- Keeps exhaust heat off the corner of a steel diesel tank on a pumping robot.
- Datum: the tank's upright corner edge, at the tank's floor. The tank is 681 mm high with its top plate.
- A lagged silencer, 149 mm across, lies level with its axis 614 mm up. Its end starts 35 mm beyond the tank's end face, and its side passes 35 mm off the plane of the long face.
- The turbocharger sits 434 mm up, about 190 mm from the end face.
- Engine vibration and rain. The shield may touch neither silencer nor turbocharger.
- 60 a year.

Only a corner needs cover, so the shield is an angle of 2 mm S235 sheet. It reaches 150 mm along one face and 200 along the other.

Air does the insulating. A lip along each upright edge holds the sheet 18 mm off the tank and gives a line to weld. Top and bottom stay open, so warm air rises out and cool air follows. The outer face stands 20 mm off the tank, which leaves about 15 mm to the silencer in each direction.

The shield runs from 300 to 695 mm above the tank's floor. It thus begins below the turbocharger and ends 6 mm above the silencer. Three bends make it from one laser-cut blank, and its edges are ground.

The part in OpenSCAD (millimetres):

```openscad
// Heat shield. x and y run from the middle of the tank, whose corner edge is at (230, -160); z = 0 is the shield's lower edge, 300 above the tank's floor.

$fn = 96;

TANK_W = 460;
FUEL_D = 320;

// a heat shield round the corner next to the exhaust, open below and above for the air
SHIELD_T = 2;
SHIELD_GAP = 18;
SHIELD_LEGS = [150, 200];
SHIELD_Z = [300, 695];

function bend_radius(thickness) = 1.5 * thickness;

function reversed(points) = [for (i = [len(points) - 1 : -1 : 0]) points[i]];

// A quarter circle, counterclockwise from the angle start.
function quarter(centre, r, start) =
    let (steps = $fn / 4)
    [for (i = [0 : steps]) let (a = start + 90 * i / steps) centre + r * [cos(a), sin(a)]];

// One face of the folded sheet, shifted outwards from its middle line.
function shield_side(shift) =
    let (
        u = TANK_W / 2,
        v = -FUEL_D / 2,
        off = SHIELD_GAP + SHIELD_T / 2,
        left = u - SHIELD_LEGS[0],
        right = u + off,
        front = v - off,
        back = v + SHIELD_LEGS[1],
        middle_r = bend_radius(SHIELD_T) + SHIELD_T / 2,
        r = middle_r + shift
    )
    concat(
        [[left - shift, v]],
        quarter([left + middle_r, front + middle_r], r, 180),
        quarter([right - middle_r, front + middle_r], r, 270),
        quarter([right - middle_r, back - middle_r], r, 0),
        [[u, back + shift]]
    );

// The section of a sheet that is folded along the middle line of a path.
module folded_section() {
    polygon(concat(shield_side(SHIELD_T / 2), reversed(shield_side(-SHIELD_T / 2))));
}

linear_extrude(height = SHIELD_Z[1] - SHIELD_Z[0])
    folded_section();
```
